Design the left arm that joins a camera platform to its tilt shaft; 20,000 a year, indoors, visible. Origin: tilt axis at the head's mid-plane; x rearward, z up, d outward, mm.

- Shaft: 9.85 across, flats 6 apart at d 19.3, narrowing 0.6° a side to its end at d 27.2; tapped M3. The screw is M3 × 8 with 6.6 mm washers.
- Bush face: d 19.2.
- Cover: 15.4 mm hole, d 24.6–29.8. Head's flank: d 30.
- Platform: top at z 34.8, centred at x 23.5, 72 long, edge at d 34.3. Its flange is 67.2 long and 8.8 deep, outer face at d 38, with M3 threads at x −1.5 and 48.5, z 30.3.
- Ledge: z −14, out to x and d 39.6. The arm lands on it at 34.5° nose up.
- Film cap over the shaft screw: 18.5 × 0.5.

Load: half of 2 kg and 0.52 N m.

The arm is a shallow tray in painted ABS: a 2 mm face with a 2.2 mm rim, 5.5 mm deep. That keeps it stiff for its weight and 4.5 mm clear of the flank. A channel along the top takes the platform's flange, and the screws clamp the flange against the face.

Round the axis the outline has a 12.5 mm radius, which clears the ledge by 1.5 mm. From there the lower edge climbs at 32° to the tail, so at 34.5° it comes down almost flat on the ledge and serves as the upper stop.

A hub 14.4 mm across reaches in through the cover to the shaft. Its flatted bore is 0.04 mm tight and tapers with the shaft; 0.52 N m presses it with about 6.5 MPa. From outside, a well 9.6 mm wide and 11 mm deep lets the screw head sit on a 1.8 mm floor close to the shaft's end. A shallow recess takes the cap.

CAD program (build123d, mm):

```python
"""Left arm. Its outer face lies on z = 0, the tilt axis on z.

x runs rearward, y up and z outward: y is the brief's z, and z = 0 is its d 40.
"""

import math
from build123d import *

def sin(angle):
    return math.sin(math.radians(angle))


def cos(angle):
    return math.cos(math.radians(angle))


def tan(angle):
    return math.tan(math.radians(angle))


def polar(radius, angle, aside=0.0):
    """The point at a radius and an angle, moved anticlockwise by aside."""
    return (radius * cos(angle) - aside * sin(angle), radius * sin(angle) + aside * cos(angle))


WALL = 2
DRAFT = 1
RIB_DRAFT = 0.6
RIB_T = 1.3
LEAD_IN = 0.3
KEY_PRESS = 0.04  # off the diameter and the flats of the hub's bore
M3_CLEAR_D = 3.4
HEIGHT = 94.3
TILT_Z = 59.5
ARM_Y, ARM_DEPTH, ARM_RIM = 40, 5.5, 2.2
ARM_R, ARM_L, ARM_TAIL_H, ARM_EDGE_R = 12.5, 72, 12, 0.5
ARM_H = HEIGHT - TILT_Z
CAP_D, CAP_T = 18.5, 0.5
ARM_HUB_D, ARM_HUB_Y, ARM_WELL_D, ARM_WELL_H, ARM_FLOOR = 14.4, 19.3, 9.6, 11, 1.8
PLATFORM_X = ARM_L / 2 - ARM_R
FLANGE_H = 8.8
PLATFORM_SCREW_PITCH, PLATFORM_SCREW_DOWN = 50, 4.5
SHAFT_D, SHAFT_PLAY, SHAFT_FLATS = 10, 0.15, 6  # half of the play goes as the bushes close in their tight seats
SHAFT_END_Y = ARM_Y - ARM_WELL_H - ARM_FLOOR
DOWN = (Align.CENTER, Align.CENTER, Align.MAX)


def two_flats(d, flats):
    """A circle with two flats, which face along y."""
    with BuildSketch() as key:
        Circle(d / 2)
        Rectangle(2 * d, flats, mode=Mode.INTERSECT)
    return key.sketch


def taper_key(d, flats, z_from, z_to):
    """Two flats, which face along x, on a seat that narrows toward z_to by a bore's draft: a moulded hub bears on it all along."""
    with BuildPart() as key:
        with BuildSketch(Plane.XY.offset(z_from)):
            add(two_flats(d, flats), rotation=90)
        extrude(amount=z_to - z_from, taper=RIB_DRAFT)
    return key.part


def turned(*points):
    """A solid of revolution about z from (radius, z) points."""
    with BuildPart() as body:
        with BuildSketch(Plane.XZ):
            Polygon(*points, align=None)
        revolve(axis=Axis.Z)
    return body.part


def post(d, z_from, z_to, draft=RIB_DRAFT):
    """A drafted round post: d at z_from, thinner toward z_to."""
    thin = d / 2 - abs(z_to - z_from) * tan(draft)
    return turned((0, z_from), (d / 2, z_from), (thin, z_to), (0, z_to))


def arm_outline(inset, top):
    """The arm from the side, about the tilt axis."""
    r, tail = ARM_R - inset, ARM_L - ARM_R
    knee = (tail, ARM_H - ARM_TAIL_H)
    slope = math.degrees(math.atan2(knee[1], knee[0]) + math.asin(ARM_R / math.hypot(*knee)))
    touch = polar(r, slope - 90)
    end = min(tail - inset, touch[0] + (top - touch[1]) / tan(slope))
    corners = [(end, touch[1] + (end - touch[0]) * tan(slope))] + [(end, top)] * (end == tail - inset)
    with BuildSketch() as side:
        with BuildLine():
            ThreePointArc((-r, 0), (0, -r), touch)
            Polyline(touch, *corners, (-r, top), (-r, 0))
        make_face()
    return side.sketch


def arm_pockets():
    """A pocket below the rib, and a channel for the platform's flange above it."""
    shelf = ARM_H - FLANGE_H - 0.1
    with BuildPart() as pockets:
        with BuildSketch(Plane.XY.offset(-ARM_DEPTH)):
            add(arm_outline(ARM_RIM, shelf - RIB_T))
            with Locations((PLATFORM_X, shelf)):
                Rectangle(ARM_L - 2 * ARM_RIM, FLANGE_H + WALL, align=(Align.CENTER, Align.MIN))
        extrude(amount=ARM_DEPTH - WALL, taper=DRAFT)
    return pockets.part


with BuildPart() as arm:
    with BuildSketch(Plane.XY.offset(-ARM_DEPTH)):
        add(arm_outline(0, ARM_H))
    extrude(amount=ARM_DEPTH, taper=DRAFT)
    fillet([e for e in arm.edges().group_by(Axis.Z)[-1] if e.center().Y < ARM_H - 1], ARM_EDGE_R)
    add(arm_pockets(), mode=Mode.SUBTRACT)
    with BuildSketch(Plane.XY.offset(-WALL)):  # spokes round the hub
        with PolarLocations(ARM_HUB_D / 2 + 2.5, 3, 10, 135):
            Rectangle(6, RIB_T)
    extrude(amount=-3, taper=RIB_DRAFT)
    add(post(ARM_HUB_D, -WALL, ARM_HUB_Y - ARM_Y))
    Cylinder(CAP_D / 2 + 0.1, CAP_T, align=DOWN, mode=Mode.SUBTRACT)
    add(post(ARM_WELL_D, 0, -ARM_WELL_H, DRAFT), mode=Mode.SUBTRACT)
    add(taper_key(SHAFT_D - SHAFT_PLAY - KEY_PRESS, SHAFT_FLATS - KEY_PRESS, ARM_HUB_Y - ARM_Y, SHAFT_END_Y - ARM_Y), mode=Mode.SUBTRACT)
    chamfer(arm.faces().sort_by(Axis.Z)[0].inner_wires()[0].edges(), LEAD_IN)
    with Locations((0, 0), *[(PLATFORM_X + side * PLATFORM_SCREW_PITCH / 2, ARM_H - PLATFORM_SCREW_DOWN) for side in (-1, 1)]):
        Hole(M3_CLEAR_D / 2)

result = arm.part
```
